Six parts on the mains side of a charger's power board, 37 W in all, are clipped to one earthed wall that must stay below 85 °C in 40 °C air moving slowly along it. From the middle of the wall's face at the board's top, the parts sit at x −65, −25, −2, 15, 32 and 68 mm; one unpierced insulating pad, 0.5 mm thick and 170 mm long, lies between the wall and the parts with their leads, from z 1 to 33; each spring clip takes an M3 screw at z 37.75 that reaches 5.2 mm into the wall, an M3 earth lug goes at x −79, and M3 screws come up through the board at x −75, 0 and 75, 8 mm behind the face, reaching 6.4 mm above it. Live leads enter 1.5 mm holes centred as near as 2.9 mm in front of the face, and earthed metal must stay 2.5 mm from them; the case leaves 31 mm behind the face and 55 mm of height, and 1,500 are made a year.

Fins along the air's path give one constant section, so this is a 6063-T6 extrusion, sawn to 170 mm, drilled and tapped.

Seven fins, 2 mm thick at 7.5 mm pitch, stand 24 mm behind a 5 mm wall. Their surface is about 0.065 m². At 16 W/m²K the rise is 37 / (0.065 × 16) = 36 K, so the sink reaches 76 °C. It is 29 mm deep and 50 mm high, inside the room given.

A wall standing on the board would be only 2.15 mm from the edge of the nearest lead holes. The wall therefore starts 3 mm up, and the sink stands on an 8 mm wide foot set 4 mm behind the face. Higher up, the 1.2 mm thick leads pass only 2.3 mm in front of the face, so there the wall relies on the insulating pad; round the pad's lower edge the way through air is over 4 mm.

The clip holes at z 37.75 lie midway between two fins, so the screw ends run into air. The earth hole, at z 45.25, lies one gap higher. The foot screws have 5 mm of thread through foot and lowest fin.

The part in CadQuery (millimetres):

```python
"""Mains heat sink."""

import cadquery as cq

SINK_WALL, SINK_W, FIN_T, FIN_PITCH, FINS = 5, 29, 2, 7.5, 7
SINK_LIFT, FOOT_Y, FOOT_W = 3, -8, 8  # the foot keeps the earthed wall off the live pads
CLIP_Z, BOND_Z = [SINK_LIFT + FIN_T / 2 + (gap + 0.5) * FIN_PITCH for gap in (4, 5)]  # screws end between two fins
MAINS_SINK = {"length": 170, "feet": (-75, 0, 75), "bonds": [(-79, BOND_Z)],
              "chips": {"D1": -65, "Q1": -25, "D2": -2, "SW1": 15, "Q3": 32, "Q2": 68}}
UP = (True, True, False)


def sink_screws(sink):
    return [(x, CLIP_Z) for x in sink["chips"].values()] + sink["bonds"]


def sink_profile(length):
    wall = cq.Workplane("XY", origin=(0, -SINK_WALL / 2, SINK_LIFT)).box(
        length, SINK_WALL, (FINS - 1) * FIN_PITCH + FIN_T, centered=UP
    )
    fins = (
        cq.Workplane("XY")
        .pushPoints([(0, -SINK_W / 2, SINK_LIFT + i * FIN_PITCH) for i in range(FINS)])
        .box(length, SINK_W, FIN_T, centered=UP, combine=False)
    )
    foot = cq.Workplane("XY", origin=(0, FOOT_Y, 0)).box(length, FOOT_W, SINK_LIFT, centered=UP)
    return wall.union(fins).union(foot).edges("|X").fillet(0.8)


sink = MAINS_SINK

screws = cq.Workplane("XZ").pushPoints(sink_screws(sink)).circle(1.5).extrude(SINK_WALL)
feet = (
    cq.Workplane("XY")
    .pushPoints([(x, FOOT_Y) for x in sink["feet"]])
    .circle(1.5)
    .extrude(SINK_LIFT + FIN_T)
)

result = sink_profile(sink["length"]).cut(screws).cut(feet)
```
